House technicians open this panel to reach the computer and controller of an indoor robot. It fills an opening 301 mm wide and 632 mm high, flush with walls whose outside is flat to x = ±140 and then curves at a radius of 66 mm. From the middle of the opening's lower edge, aluminium posts with M4 threads lie 15 mm inside the skin at x = ±140, 38, 358 and 608 mm up; a 50 mm speaker with screw holes 64 mm apart is to sit 133 mm up, its mounting face 15 mm inside. The electronics must be able to breathe, fingers must stay out (IP20), and 2,000 panels are needed a year.

Vents, speaker grille, bosses and screw seats all fall in one direction of draw, so a single PC-ABS moulding does it, 3 mm thick.

The posts lie 15 mm behind the skin. Six wells reach in to them, each with a 3 mm floor and a hole 4.5 mm wide. The M4 screws sit sunk out of sight and clamp short plastic on metal, and the panel comes off from outside.

Two rows of 17 slots, 4 × 40 mm, lie 38 and 228 mm up, so warm air can leave above and cool air enter below. Together they open about 53 cm², and 4 mm is too narrow for a finger. The grille has 19 holes of 3.5 mm.

Six cross ribs, 1.8 mm thick and 7 mm deep, stiffen the tall sheet across its width; along its height the 3 mm wall alone spans up to 320 mm between screws. The panel is 299 × 631 mm. Over 20 K it grows by 631 × 75 × 10⁻⁶ × 20 = 0.9 mm, which the 0.5 mm gaps above and below take up. The screw holes must allow for growth too: between the upper and lower screws, 570 mm apart, the panel outgrows the aluminium posts by 570 × (75 − 23) × 10⁻⁶ × 20 = 0.59 mm, and round 4.5 mm holes about centred M4 screws would give only 2 × 0.25 = 0.5 mm, so it could bow. The upper two and lower two holes are therefore upright slots, 4.5 × 6 mm, which alone would give 2 × 1 = 2 mm; the 7.6 mm screw heads, in wells 9.4 mm wide at the floor, leave 2 × 0.9 = 1.8 mm of it, three times the need. The middle two are round and locate the panel; from them to its lower edge it outgrows the posts by 358 × 52 × 10⁻⁶ × 20 = 0.37 mm, less than the gap. The four screws in the slots need a locking patch and are tightened only lightly, so that the panel can slide under their heads.

CAD program (build123d, mm):

```python
"""Rear panel.

The origin is the floor under the robot's middle, with y toward its back and z up:
the opening's lower edge is at z = 262, and the skin's outside at y = 241.
"""

import math
from build123d import *

BODY_W, BODY_D, BODY_R = 412, 482, 66
WALL = 3
RIB = 1.8
DRAFT = 0.6
GAP = 0.5  # round the tall covers, for their shrinkage and growth
SLOPE = math.tan(math.radians(DRAFT))
CLEAR = {3: 3.4, 4: 4.5, 5: 5.5, 6: 6.6}  # clearance holes by thread
SMALL_BOSS = (6.4, 2.3)
SILL_TOP = 262
WALL_TOP, REAR_SEAM_X = 894, 150
REAR_SCREW_X, REAR_SCREW_Z = 140, (300, 620, 870)
REAR_SLOT_H = 6  # the upper and lower screw holes are slots, for the panel outgrows the posts
VENT_Z, VENT_SIZE, VENT_PITCH, VENT_COUNT = (300, 490), (4, 40), 10, 17
SPEAKER_Z, SPEAKER_SCREWS, SPEAKER_Y = 395, 64, 226
CORNER_Y = 226


def across(y):
    """The plane at y that faces the front: its axes are x and z."""
    return Plane.XZ.offset(-y)


def level(z):
    return Plane.XY.offset(z)


def pair(pitch, v=0):
    return [(-pitch / 2, v), (pitch / 2, v)]


def oblong(plane, w, h, r=0, at=((0, 0),)):
    """Rectangles with corners of r; half the shorter side as r gives slots."""
    with BuildSketch(plane) as sketch:
        with Locations(*at):
            if math.isclose(2 * r, min(w, h)):
                SlotOverall(max(w, h), min(w, h), rotation=90 * (h > w))
            elif r:
                RectangleRounded(w, h, r)
            else:
                Rectangle(w, h)
    return sketch.sketch


def span(plane, u0, u1, v0, v1, r=0):
    return oblong(plane, u1 - u0, v1 - v0, r, [((u0 + u1) / 2, (v0 + v1) / 2)])


def discs(plane, d, at=((0, 0),)):
    with BuildSketch(plane) as sketch:
        with Locations(*at):
            Circle(d / 2)
    return sketch.sketch


def plan(z, inset=0):
    return oblong(level(z), BODY_W - 2 * inset, BODY_D - 2 * inset, BODY_R - inset)


def holes(plane, d, at=((0, 0),), depth=20):
    """Holes to so far on both sides of the plane."""
    extrude(discs(plane, d, at), amount=depth, both=True, mode=Mode.SUBTRACT)


def cones(plane, d0, d1, length, at=((0, 0),), mode=Mode.ADD):
    with Locations(plane):
        with Locations(*at):
            Cone(d0 / 2, d1 / 2, length, align=(Align.CENTER, Align.CENTER, Align.MIN), mode=mode)


def bosses(plane, at, size, length, pilot, within=None):
    """Drafted screw bosses: the plane holds their ends and faces the wall that they stand on."""
    with BuildPart() as posts:
        cones(plane, size[0], size[0] + 2 * length * SLOPE, length, at)
        if within:
            add(within, mode=Mode.INTERSECT)
    add(posts.part)
    cones(plane, size[1], size[1] - pilot * SLOPE, pilot, at, Mode.SUBTRACT)


def wall_ring(z0, z1):
    """The upright skin of the body between two heights."""
    extrude(plan(z0), amount=z1 - z0)
    extrude(plan(z0, WALL), amount=z1 - z0, mode=Mode.SUBTRACT)


REAR_SCREWS = [spot for z in REAR_SCREW_Z for spot in pair(2 * REAR_SCREW_X, z)]
SPEAKER_HOLES = [(0, SPEAKER_Z)] + [(r * math.cos(k * math.tau / n), SPEAKER_Z + r * math.sin(k * math.tau / n)) for r, n in ((8, 6), (16, 12)) for k in range(n)]

# the service panel
z0, z1, back = SILL_TOP + GAP, WALL_TOP - GAP, BODY_D / 2
with BuildPart() as panel:
    wall_ring(z0, z1)
    extrude(span(level(z0), GAP - REAR_SEAM_X, REAR_SEAM_X - GAP, 0, BODY_D), amount=z1 - z0, mode=Mode.INTERSECT)
    # wells for its screws
    cones(across(back - 1), 14.6, 14, back - 1 - CORNER_Y, REAR_SCREWS)
    cones(across(back), 10, 9.4, back - CORNER_Y - WALL, REAR_SCREWS, Mode.SUBTRACT)
    # the middle pair of holes locates it, the upright slots let it grow
    holes(across(back), CLEAR[4], REAR_SCREWS[2:4])
    extrude(oblong(across(back), CLEAR[4], REAR_SLOT_H, CLEAR[4] / 2, REAR_SCREWS[:2] + REAR_SCREWS[4:]), amount=20, both=True, mode=Mode.SUBTRACT)
    extrude(oblong(across(back - WALL), 230, RIB, 0, [(0, z) for z in (270, 445, 560, 670, 780, 885)]), amount=7, taper=DRAFT)
    # vents and speaker
    vents = [((k - (VENT_COUNT - 1) / 2) * VENT_PITCH, z) for z in VENT_Z for k in range(VENT_COUNT)]
    extrude(oblong(across(back), *VENT_SIZE, VENT_SIZE[0] / 2, vents), amount=WALL, mode=Mode.SUBTRACT)
    holes(across(back), 3.5, SPEAKER_HOLES, 5)
    bosses(Plane((0, SPEAKER_Y, SPEAKER_Z), x_dir=(1, 0, 0), z_dir=(0, 1, 0)), pair(SPEAKER_SCREWS), SMALL_BOSS, back - SPEAKER_Y - 2, back - SPEAKER_Y - WALL)

result = panel.part
```
